A rubber track's upper run rests on a roller, and this post holds that roller above the side beam of the undercarriage. Taking the roller's axle as datum, the beam's top face lies 112.1 mm below it, 63.5 mm wide with 8 mm rounded edges, and the underside of the roller's mounting plate lies 64.7 mm below it, 76 mm across by 154 mm along the beam, with M12 bolts entering from above 57 mm before and behind the axle. The post carries 500 N down and up to 400 N sideways at axle height, outdoors in mud, and 400 are needed a year.

The two faces are 47.4 mm apart, which sets the length. The load is small: 400 N × 112 mm = 45 N m at the foot, or about 3 MPa in the section I chose. Fit and welding therefore decide the section.

I use a sawn length of S355 box section, 50.8 mm across the beam, 76.2 mm along it and 4 mm thick. A post as wide as the beam would stand over the rounded edges, with a gap of up to 8 mm to fill with weld. At 50.8 mm the sides land almost on the flat, with about 0.2 mm below them.

Along the beam, 76.2 mm gives the plate a long seat and still ends 13 mm short of the bolts, so their threads can run right through the plate. Both ends are plain square cuts.

The part in build123d (millimetres):

```python
"""Top post. Origin in the middle of its foot on the beam's top face, 112.1 mm below the roller's axle; x across the beam, y along it, z up."""

from build123d import *

LUG_TIP = 60
ROAD_WHEEL_D = 180
ROLLER_Z = LUG_TIP + ROAD_WHEEL_D / 2
TOP_ROLLER = (950, 403)
FOOT_Z = 52
PLATE = 12.7
BEAM_HIGH = 76.2
TUBE_WALL = 4
TUBE_R = 8
RAIL_Z = ROLLER_Z + FOOT_Z
BEAM_Z = RAIL_Z + PLATE
BEAM_TOP = BEAM_Z + BEAM_HIGH
POST = (50.8, BEAM_HIGH)
POST_HIGH = TOP_ROLLER[1] - FOOT_Z - PLATE - BEAM_TOP


def tube(wide, high, long, wall=TUBE_WALL):
    """Box section along z from 0."""
    with BuildPart() as part:
        with BuildSketch():
            RectangleRounded(wide, high, TUBE_R)
            RectangleRounded(wide - 2 * wall, high - 2 * wall, TUBE_R - wall, mode=Mode.SUBTRACT)
        extrude(amount=long)
    return part.part


result = tube(*POST, POST_HIGH)
```
